- Seats a coil spring on the upper disc of a thread tensioner and keeps stray thread out of the coils.
- Datum: the disc's flat top, on the axis of a 5 mm stud.
- The disc is flat to about 6 mm radius and rises outside that.
- Spring: 12.6 mm outside, 0.9 mm wire, 0.5 to 5.5 N.
- A knob comes down over the spring. Its skirt is 16.8 mm wide inside, and its edge stops 4.3 mm above the disc. From there it rises 5.6 mm, in seven turns, to the lightest setting.
- It must float on the stud and tilt with the disc.
- Dry, with lint about. Make 20,000 a year.

At 5.5 N strength decides nothing here, so the cup is drawn from 0.5 mm DC01, the cheapest sheet that forms well, and blackened against rust. Its blank is about 28 mm across, twice the punch's 14 mm. That is about the limit for one draw, so the cup takes two, and its rim is then trimmed.

The floor is flat to about 5.9 mm radius, so it rests on the disc's flat and not on its slope. The wall is upright and leaves the 12.6 mm spring 0.7 mm a side. That centres the coil without gripping it.

The rim is 10.5 mm high and 15 mm across outside, so that it stays inside the skirt at every setting. At the lightest the skirt is 9.9 mm above the disc, and the rim still reaches 0.6 mm into it. A rim 4 mm high would keep thread out only with the knob down: at the lightest setting it would leave a gap of 5.9 mm and bare the coils.

The rim is 1.8 mm narrower than the skirt's mouth, so it can enter without catching. With the knob fully down it clears the tapering skirt by about 0.7 mm a side. A 5.3 mm hole lets the cup slide and tilt on the stud. A 0.35 mm thread close to the stud tilts it by about 2.3°, which together with the hole's play moves the rim by just under 0.6 mm, so it still doesn't touch the skirt.

The part in build123d (millimetres):

```python
"""Spring cup."""

from build123d import *

STUD_HOLE = 5.3
SPRING_CUP_T, SPRING_CUP_BEND = 0.5, 1.3
SPRING_CUP_LINE = [(0, 0), (7.25, 0), (7.25, 10.5)]  # the rim stays inside the knob's skirt at every setting


def pressing(line, bend, thickness):
    """A round pressing of even thickness; the sheet's middle runs half a thickness above the (r, z) line."""
    with BuildPart() as part:
        with BuildSketch(Plane.XZ):
            with BuildLine():
                FilletPolyline([(r, z + thickness / 2) for r, z in line], radius=bend)
            trace(line_width=thickness)
        revolve(axis=Axis.Z)
    return part.part


with BuildPart() as part:
    add(pressing(SPRING_CUP_LINE, SPRING_CUP_BEND, SPRING_CUP_T))
    split(bisect_by=Plane.XY.offset(SPRING_CUP_LINE[-1][1]), keep=Keep.BOTTOM)
    Hole(STUD_HOLE / 2)

result = part.part
```
